Close the ends of the loader's bucket. The bucket is a bent 5 mm shell, 956 mm wide, and your plate stands against its end.

In mm from the bucket's hinge, x forward along the floor and z up, the shell's outside runs through (255, 202) at the top, (197, 107), (92, -105), (158, -165) and along the floor. The cutting edge follows, with its tip at x 630, top at z -160 and underside at -172. A 60 mm square tube inside the bucket ends against the plate at (214, 61) and passes the pull of the bucket's mount into it. A wear strip 8 mm thick and about 63 mm wide will follow the plate's front edge on the outside.

The load is struck off level from the cutting edge to the top of the back. When a corner hits a kerb, one side can take the tracks' whole push of 10 kN. 240 a year.

The plate follows the shell and stands about 3 mm outside it at floor and heel, which gives a ledge for a fillet weld all along. It is flat, laser-cut from 6 mm S355, and closes the end of the square tube as well.

The front edge is one straight slope, 10 to 16 mm proud of the strike line, so that the sides hold the load in. At the bottom it ends in an upright nose at x 600, 45 mm high between its rounded corners, which is 30 mm behind the cutting edge's tip. The edge therefore meets the ground first. If the corner hits a kerb, the nose sees 10 kN ÷ (45 × 6) = 37 MPa.

The slope is straight, so the wear strip can be a plain strip too. The corners are rounded by 3 to 15 mm, and the free edges are broken with a grinder, because hands reach for them.

The model, in build123d:

```python
"""Bucket side, drawn flat from the bucket's hinge: x is forward, y is the brief's z, and z runs across the plate from the middle of its thickness."""

from build123d import *

PLATE = 6
HEEL = (158, -165)


def outline(corners):
    """A face through corners (x, y) or (x, y, radius)."""
    with BuildSketch() as face:
        Polygon(*[c[:2] for c in corners], align=None)
        for x, y, radius in (c for c in corners if len(c) > 2):
            fillet(face.vertices().sort_by_distance((x, y, 0))[0], radius)
    return face.sketch


SIDE_FRONT = [(600, HEEL[1] - 3, 3), (600, -116, 10), (273, 199, 10), (253, 207, 5)]

with BuildPart() as p:
    extrude(outline([*SIDE_FRONT, (194, 108), (87, -106, 15), (156, HEEL[1] - 3, 15)]), PLATE / 2, both=True)

result = p.part
```
